- Keeps a lever in place along a breaker's output shaft.
- The shaft is a hexagon there, 21.95 mm across flats and 25.35 across corners.
- On one side is the lever's flat face. On the other is the flange of a fixed bronze bush, 30 mm across with a 20 mm bore. They are 15.0 mm apart.
- The shaft needs 0.2 mm of end play at that bush.
- The sleeve turns with the shaft, 32° at each operation, and carries only light side thrust.
- Indoors, greased, 1,500 a year.

A round sleeve can sit over a hexagon if it clears the corners, which saves broaching a part that carries no torque. The bore is 25.5 mm, 0.15 mm over the corners, so it still centres itself.

The length is 14.8 mm: the 15.0 mm gap less the end play. The outside is 28 mm. That leaves a 1.25 mm wall and keeps the whole end face on the bush's 30 mm flange.

With such a thin wall, solid bar would mostly become chips. The sleeve is bored and parted from drawn tube in free-cutting steel, then zinc plated. Both ends have 0.3 mm chamfers, so that no burr scrapes the bronze.

The part in CadQuery (millimetres):

```python
"""Long output sleeve."""

import cadquery as cq

END_PLAY = 0.2
FINE_EDGE = 0.3
INNER = 30
LINK_X = -6
LINK_WIDE = 14
BUSH_FLANGE = 2
HEX_END = INNER - BUSH_FLANGE - END_PLAY
OUTPUT_SLEEVE = (25.5, 28)


def make_sleeve(inside, outside, length):
    """A turned sleeve, standoff or roller."""
    return (
        cq.Workplane("XY")
        .circle(outside / 2)
        .circle(inside / 2)
        .extrude(length)
        .faces("|Z")
        .edges()
        .chamfer(FINE_EDGE)
    )


result = make_sleeve(*OUTPUT_SLEEVE, HEX_END + LINK_X - LINK_WIDE / 2)
```
